In a powered hand orthosis, this part carries the removable index finger module and lets it swing sideways. Datum: the wearer's knuckle; x to the fingertip, y to the middle finger, z out of the finger's back; mm.

- Hinge: a fixed eye, 4.8 across and 3.4 thick, centred at (-38, 0, 13.1) with its axis along z, on a 2 × 10 spring pin. Swing ±6°; the eye's shoulders need a stop face 0.6 ahead of the pin's axis.
- Module: its channel runs from x = -14 to 10.8, 13.6 wide, z 12.7 to 15.3, open 8.6 wide below, with side pockets 0.8 deep at x -7 to -3. It goes on from the front and pulls off with about 14 N.
- A 0.5 cord, pulling up to 13 N, comes from the +y side at 33° to x and leaves at (-31.8, 0, 17.5).
- A centring spring's tab, 2 × 1.6, is glued in from +y, with the centre of its end at (-32.8, 0.5, 13.9). From there it slopes 9° down and 8° back on its way out to the spring's folds, which lie beside this part from y = 4.2 outwards and reach forward to x = -17.

Snap-on and hinge in one small piece, made to one hand: I sinter it in PA12, lying flat so that its sprung edges bend within the layers.

The rear is a boss 7.5 mm wide, slotted 4 mm high for the eye, which leaves 0.3 mm a side. Both cheeks are drilled in line at 2 mm, because a spring pin needs a truer hole than sintering gives.

The tongue is 13 by 2 mm. A 26 by 1 mm slit along each edge leaves a 1.2 mm beam, held at both ends, with a 0.8 mm barb. The channel's play takes 0.3 mm, so the beam gives only 0.5 mm. The barb's front is a long ramp for pushing on, its back a steep one for holding. A rib under the tongue stiffens it and passes through the channel's opening.

The cord's hole is 1.5 mm and runs slantwise, 1.6 mm clear of the pin.

The model, in build123d:

```python
"""Index seat."""

import math
from typing import NamedTuple
from build123d import *

HUB_HEIGHT = 60.1
PLAY = 0.3  # a side, between sintered pieces that slide on each other


class Finger(NamedTuple):
    knuckle: tuple
    yaw: float
    pitch: float
    roll: float
    first: float  # lengths of the three bones
    second: float
    third: float
    radius: float  # inside the finger module
    foot: float  # a length of the finger module, not used here
    curl: tuple  # of the middle and end joints, degrees from straight


FINGERS = {
    "index": Finger((-35, -170, 0), -24, 10, -28, 48, 23, 19, 8.3, 32, (17, 26)),
    "middle": Finger((-14.5, -176.5, 4.5), -6.5, 11, -1, 45, 25, 20, 8.3, 32, (12, 19)),
    "ring": Finger((12.5, -176.5, 3), 2.5, 13, 1, 37, 25, 21, 7.8, 28, (9, 8)),
    "little": Finger((34, -170.5, -1), 19, 12, 40, 33, 20, 18, 7.2, 28, (17, 13)),
}
TONGUE_TOP, TONGUE_THICK, TONGUE_W, TONGUE_START, TONGUE_END = 15, 2, 13, -22, 10.8
NECK_W = 7.5
BOSS_X = (-40.6, -31.8)
BOSS_Z = (9.1, 19.2)
HINGE = Vector(-38, 0, 13.1)
HINGE_EYE = (4.8, 3.4)
HINGE_PIN = (2, 10)
FORK_BOTTOM = 0.6
SPREAD = {"index": (-6, 6), "middle": (-8, 3), "little": (-6, 6)}  # 6 degrees are some 12 mm at a fingertip
SNAP_SLIT, SNAP_BEAM, BARB_X, BARB = (26, 1), 1.2, -7, 0.8  # the modules snap on their tongues and pull off with about 14 N
CORD_HOLE = 1.5
SEAT_CORD_Z = 17.5
SEAT_CORD_SKEW = 33  # degrees: the cord comes in from the seat's flank, past the hinge pin
SLIDE_X = (-14, 12)
SLIDE_Z = (11.4, 17)
MEANDER_LEG = 0.9
MEANDER_PITCH = 1.5
MEANDER_TURNS = (8.5, -4, 15.5, -4, 15.5, -4, 8.5)
MEANDER_ROOM = (12.5, 2.7)  # length and height of the seats' relief for the centring springs' folds
MEANDER_X, MEANDER_Z, MEANDER_REACH, MEANDER_TAB = -33.4, 14, 9.5, (2, 1.6)  # tabs glued into the seats
MEANDER_PAIRS = {"index": ("index", "middle"), "middle": ("middle", "ring"), "little": ("ring", "little")}
ARM = Pos(0, 0, HUB_HEIGHT)
FORWARD = Rot(0, 0, -90)
KNUCKLE = {n: ARM * Pos(f.knuckle) * Rot(0, 0, f.yaw) * FORWARD * Rot(0, f.pitch, 0) * Rot(-f.roll, 0, 0) for n, f in FINGERS.items()}


def spot(place, x=0, y=0, z=0):
    return (place * Pos(x, y, z)).position


def way(place, x, y, z):
    return (spot(place, x, y, z) - place.position).normalized()


def block(x, y, z, mode=Mode.ADD):
    """A box between two values of x, y and z."""
    with Locations((min(x), min(y), min(z))):
        Box(abs(x[1] - x[0]), abs(y[1] - y[0]), abs(z[1] - z[0]), align=Align.MIN, mode=mode)


def about(size):
    return (-size / 2, size / 2)


def round_x(d, x, y=0, z=0, mode=Mode.ADD):
    with Locations((sum(x) / 2, y, z)):
        Cylinder(d / 2, abs(x[1] - x[0]), rotation=(0, 90, 0), mode=mode)


def round_z(d, x, y, z, mode=Mode.ADD):
    with Locations((x, y, sum(z) / 2)):
        Cylinder(d / 2, abs(z[1] - z[0]), mode=mode)


def meander_place(name):
    """Midway between two seats: x along the fingers, y across the gap."""
    a, b = (KNUCKLE[n] for n in MEANDER_PAIRS[name])
    along = (way(a, 1, 0, 0) + way(b, 1, 0, 0)).normalized()
    start, end = (spot(k, MEANDER_X, 0, MEANDER_Z) for k in (a, b))
    return Location(Plane((start + end) / 2, x_dir=along, z_dir=along.cross(end - start)))


MEANDER = {n: meander_place(n) for n in MEANDER_PAIRS}


def cord_way(name):
    """Where the opening cord leaves a seat's boss: x along its hole."""
    return Pos(BOSS_X[1], 0, SEAT_CORD_Z) * Rot(0, 0, math.copysign(SEAT_CORD_SKEW, FINGERS[name].roll))


name = "index"

under, half, floor = TONGUE_TOP - TONGUE_THICK, TONGUE_W / 2, BOSS_Z[0]
with BuildPart() as part:
    with BuildSketch(Plane.XY.offset(floor)):
        with Locations((sum(BOSS_X) / 2, 0)):
            RectangleRounded(BOSS_X[1] - BOSS_X[0], NECK_W, 1.4)
    extrude(amount=BOSS_Z[1] - floor)
    fillet([*part.edges().group_by(Axis.Z)[0], *part.edges().group_by(Axis.Z)[-1]], 0.8)
    with BuildSketch(Plane.XY.offset(under)):
        Polygon((BOSS_X[1] - 3, 0), (BOSS_X[1] - 3, -NECK_W / 2), (TONGUE_START - 2, -NECK_W / 2), (TONGUE_START, -half), (BARB_X, -half), (BARB_X + 0.7, -half - BARB),
                (BARB_X + 1.5, -half - BARB), (BARB_X + 3.8, -half), (TONGUE_END - 2, -half), (TONGUE_END, -half + 0.8), (TONGUE_END, 0), align=None)
        with Locations((BARB_X + 1, -half + SNAP_BEAM + SNAP_SLIT[1] / 2)):
            SlotOverall(*SNAP_SLIT, mode=Mode.SUBTRACT)
        mirror(about=Plane.XZ)
    extrude(amount=TONGUE_THICK)
    with BuildSketch(Plane.XZ):  # rib under the tongue's neck
        Polygon((BOSS_X[1] - 1, under + 1), (BOSS_X[1] - 1, floor + 1.2), (SLIDE_X[0], SLIDE_Z[0]), (TONGUE_END - 6, under - 0.2), (TONGUE_END - 6, under + 1), align=None)
    extrude(amount=NECK_W / 2 - 1.3, both=True)
    if name in SPREAD:
        d, thick = (size + 2 * PLAY for size in HINGE_EYE)
        with Locations(HINGE):
            round_z(d, 0, 0, about(thick), Mode.SUBTRACT)
            block((-d, FORK_BOTTOM), about(2 * NECK_W), about(thick), Mode.SUBTRACT)
        round_z(HINGE_PIN[0], HINGE.X, 0, BOSS_Z, Mode.SUBTRACT)
    with Locations(cord_way(name)):
        round_x(CORD_HOLE, (BOSS_X[0] - BOSS_X[1] - 1, 1), mode=Mode.SUBTRACT)
    for spring, pair in MEANDER_PAIRS.items():
        if name in pair:
            with Locations(KNUCKLE[name].inverse() * MEANDER[spring]):
                Box(MEANDER_TAB[0] + PLAY, 2 * MEANDER_REACH, MEANDER_TAB[1] + PLAY, mode=Mode.SUBTRACT)
                block((-MEANDER_TAB[0] / 2, MEANDER_ROOM[0]), about(len(MEANDER_TURNS) * MEANDER_PITCH + MEANDER_LEG + PLAY), about(MEANDER_ROOM[1]), Mode.SUBTRACT)

result = part.part
```
